The batteries and control box of a field robot need a floor on its open deck. Coordinates are from the deck's centre, x to the right and y to the rear.

Support: beams 35 mm wide at y = -195, 200 and 770, and a side rail centred on x = -657.5, all with M6 slot nuts.

Loads:
- two batteries of 5.3 kg, up to 197 x 132 mm, at x = -540, y = -105 and 110. They must not slide. Two M6 rods between them, at y = -17.5 and 22.5, pull them down;
- their hood, screwed at x = -620 and -460 into the first two beams;
- a control box 300 x 400 mm at (-440, 510), with foot screws at ±138 and ±210 mm from its middle;
- a radio stop receiver of 0.11 kg at (-340, 212), with a screw 45 mm to the left and right of its middle.

Cables up to 23 mm thick are tied down along the way. A moving arm needs the area right of x = -390 and ahead of y = 180. Nothing may pass x = -675. Allow 3 g. Dry, dusty, two a year.

I choose 12 mm plywood, routed and varnished. It insulates under the batteries, takes wood screws, and gets its pockets and outline on one machine.

The board is an L, 503 x 999 mm, that leaves the arm's area open. Two pockets, 199 x 134 mm and 5 mm deep, stop the batteries from sliding. They leave a 7 mm floor. Over the 395 mm between beams, 104 N of batteries at 3 g bend it with 15.4 N·m. Taking all 273 mm of width as only 7 mm thick, that is 7 MPa, which plywood bears easily.

Under the control box I cut a 245 x 370 mm window. The box covers it, its feet still land on wood, and about 0.7 kg is saved. The feet and the radio receiver get 3 mm pilot holes. Three 6.6 mm holes fix the shelf to the beams, four more take the hood's screws, and two the rods. Pairs of 6.6 mm holes, 18 mm apart, let a cable tie loop through the board.

The model, in build123d:

```python
"""Power shelf."""

from build123d import *

BOTH = (-1, 1)
BAR = 35
SPAN = 1280
INNER_X = SPAN / 2
OUTER_X = SPAN / 2 + BAR
POST_Y = 770
ARM_BEAM_Y = -195
SHELF_BEAM_Y = 200
PLY = 12
ROUTED_CORNER = 6
POWER_SHELF = [(2 - OUTER_X, -212), (-400, -212), (-400, 182), (-170, 182), (-170, 787), (-INNER_X, 787), (-INNER_X, 655), (2 - OUTER_X, 655)]
POWER_SHELF_SCREWS = [(-610, POST_Y), (-200, POST_Y), (-200, SHELF_BEAM_Y)]
TIE_HOLE, TIE_BRIDGE = 6.6, 18
SHELF_TIES = {  # a cable tie goes through two holes, one at each side of the cable: x, y, the cable's heading
    "front fan": (-222, 325, 270), "deck fan": (-192, 280, 270), "trunk 1": (-340, 260, 180), "trunk 2": (-560, 255, 180), "rear 1": (-350, 738, 180), "rear 2": (-540, 738, 180)}
BOX_WINDOW = (245, 370)
HOOD_X = -540
HOOD_SCREWS = [(s * 80, y) for s in BOTH for y in (ARM_BEAM_Y, SHELF_BEAM_Y)]
BATTERY_YS = (-105, 110)
BATTERY_POCKET = (199, 134, 5)
BATTERY_BOLT = 20
RADIO_AT = (-340, 212)
BOX_AT = (-440, 510)
BOX_FEET, LID_SCREWS, CHASSIS_SCREWS = ([(a * x, b * y) for a in BOTH for b in BOTH] for x, y in ((138, 210), (140, 190), (88, 165)))
SWITCHGEAR_SCREW = 45


def outline(points, mode=Mode.ADD):
    """A polygon through points given either way round."""
    area = sum(a[0] * b[1] - a[1] * b[0] for a, b in zip(points, points[1:] + points[:1]))
    Polygon(*(points if area > 0 else points[::-1]), align=None, mode=mode)


with BuildPart() as shelf:
    with BuildSketch() as plan:
        outline(POWER_SHELF)
        fillet(plan.vertices(), 8)
        with Locations(*POWER_SHELF_SCREWS, *[(HOOD_X + x, y) for x, y in HOOD_SCREWS], *[(HOOD_X, sum(BATTERY_YS) / 2 + s * BATTERY_BOLT) for s in BOTH]):
            Circle(3.3, mode=Mode.SUBTRACT)
        with Locations(*[Pos(x, y) * Rot(0, 0, heading) for x, y, heading in SHELF_TIES.values()]), GridLocations(0, TIE_BRIDGE, 1, 2):
            Circle(TIE_HOLE / 2, mode=Mode.SUBTRACT)
        with Locations(*[(BOX_AT[0] + x, BOX_AT[1] + y) for x, y in BOX_FEET], *[(RADIO_AT[0] + s * SWITCHGEAR_SCREW, RADIO_AT[1]) for s in BOTH]):
            Circle(1.5, mode=Mode.SUBTRACT)
        with Locations(BOX_AT):
            RectangleRounded(*BOX_WINDOW, 20, mode=Mode.SUBTRACT)
    extrude(amount=PLY)
    with BuildSketch(Plane.XY.offset(PLY)):  # pockets that locate the batteries
        with Locations(*[(HOOD_X, y) for y in BATTERY_YS]):
            RectangleRounded(*BATTERY_POCKET[:2], ROUTED_CORNER)
    extrude(amount=-BATTERY_POCKET[2], mode=Mode.SUBTRACT)

result = shelf.part
```
